Design the plate that closes the top of a robot's pedestal and takes the robot's foot. Datum: the middle of the plate.

- It is welded onto a square tube, 350 mm outside and 334 inside.
- The foot is 340 mm square. Four M16 bolts hold it on a 260 mm square; they reach 16 mm below the foot and are tightened from above only, because the tube is closed underneath.
- Two 12 mm pins locate the foot, at (152, −105) and (−152, 105), so that a replacement robot finds its old position.
- The robot tilts the joint with up to 2.3 kN·m and twists it with 1.1 kN·m.
- The tube needs an air vent during coating.
- 150 pedestals a year.

Nobody can hold a nut inside the closed tube, so the plate itself has to be the nut. At 16 mm thick it gives each M16 bolt one diameter of thread, tapped right through.

Tilting over a corner pulls 2,300 / (0.26 x √2) = 6.3 kN on a bolt, 37 mm from the tube's inner wall. Over a strip 100 mm wide that bends the plate to about 55 MPa, which S235 carries easily.

The blank is plasma-cut, 390 mm square, and leaves a 20 mm ledge outside the tube for the weld. Welding pulls a plate out of flat, so facing, tapping and reaming wait until the pedestal is welded. The two 12 mm pin holes go right through and clear the tube's inner wall by 9 mm. A 60 mm hole in the middle is the vent. The corners are rounded to 25 mm.

CAD program (FreeCAD, mm):

```python
"""Top plate."""

import FreeCAD as App
import Part
from FreeCAD import Vector


def corners_of(w, h, at=(0, 0)):
    return [(at[0] + i * w / 2, at[1] + j * h / 2) for i, j in ((1, 1), (-1, 1), (-1, -1), (1, -1))]


TOP_PLATE, TOP_T, TOP_R = 390, 16, 25
VENT_D = 60
FOOT_BOLTS = corners_of(260, 260)
FOOT_DOWELS, FOOT_DOWEL_D = [(152, -105), (-152, 105)], 12  # a round pin and a diamond pin


def on_z(z, spots):
    return [Vector(u, v, z) for u, v in spots]


def drill(spots, d):
    return [Part.makeCylinder(d / 2, TOP_T + 2, spot) for spot in on_z(-1, spots)]


TOP_PLATE_HOLES = drill(FOOT_BOLTS, 16) + drill(FOOT_DOWELS, FOOT_DOWEL_D)

plate = Part.makeBox(TOP_PLATE, TOP_PLATE, TOP_T, Vector(-TOP_PLATE / 2, -TOP_PLATE / 2, 0))
plate = plate.makeFillet(TOP_R, [e for e in plate.Edges if abs(e.CenterOfMass.z - TOP_T / 2) < 1e-6])
plate = plate.cut(drill([(0, 0)], VENT_D) + TOP_PLATE_HOLES)

result = plate
Part.show(result)
```
